A buoy's mast stands on a bracket welded to the outside of a thin aluminium cylinder, 690 mm inside with a 5 mm wall. In a gale the bracket's lower edge pushes radially on the wall with about 8 kN, at +y. A towing eye loads the wall at −y, at the same height. Without backing, the wall would dent.

Please design the stiffener that goes inside at that level. It comes in two equal pieces that meet on the x-axis, so that they fit the wall whatever its tolerance. All positions are from the cylinder's axis.

A rack with batteries is lowered through it. The rack needs a 620 mm circle, but even with its hoses never reaches more than 230 mm from the x-axis. The air inside is dry. Two pieces a buoy make 60 a year.

The push comes at +y and −y, and the rack leaves the most room in just those two places. So the frame is deep there and narrow elsewhere.

Each piece is half a flat ring, cut by laser from 10 mm 5052 aluminium, which welds to the cylinder. The outer edge has a radius of 345 mm and follows the wall. The opening is a 640 mm circle, 10 mm clear of the rack all round, cut off by a flat 265 mm from the x-axis.

At the load the frame is therefore 345 − 265 = 80 mm deep, against 25 mm at the sides. In bending that makes it (80/25)² = 10 times as strong where the 8 kN arrives. A plain ring 25 mm deep would also let the rack through, but would waste that room.

The ends are cut straight on the x-axis and are welded to the other half. One outline serves both pieces.

CAD program (FreeCAD, mm):

```python
"""Shell frame. Half a ring frame; batteries and rack pass through it."""

import FreeCAD as App
import Part
from FreeCAD import Vector

CYL_D = 700
CYL_WALL = 5
PLATE = 10
MOUTH_D = 640
FRAME_FLAT_Y = 265

O = Vector(0, 0, 0)
Z = Vector(0, 0, 1)

opening = Part.makeCylinder(MOUTH_D / 2, PLATE, O, Z, 180)
opening = opening.common(
    Part.makeBox(CYL_D, 2 * FRAME_FLAT_Y, PLATE, Vector(-CYL_D / 2, -FRAME_FLAT_Y, 0))
)

p = Part.makeCylinder(CYL_D / 2 - CYL_WALL, PLATE, O, Z, 180)
p = p.cut(opening).removeSplitter()

result = p
Part.show(result)
```
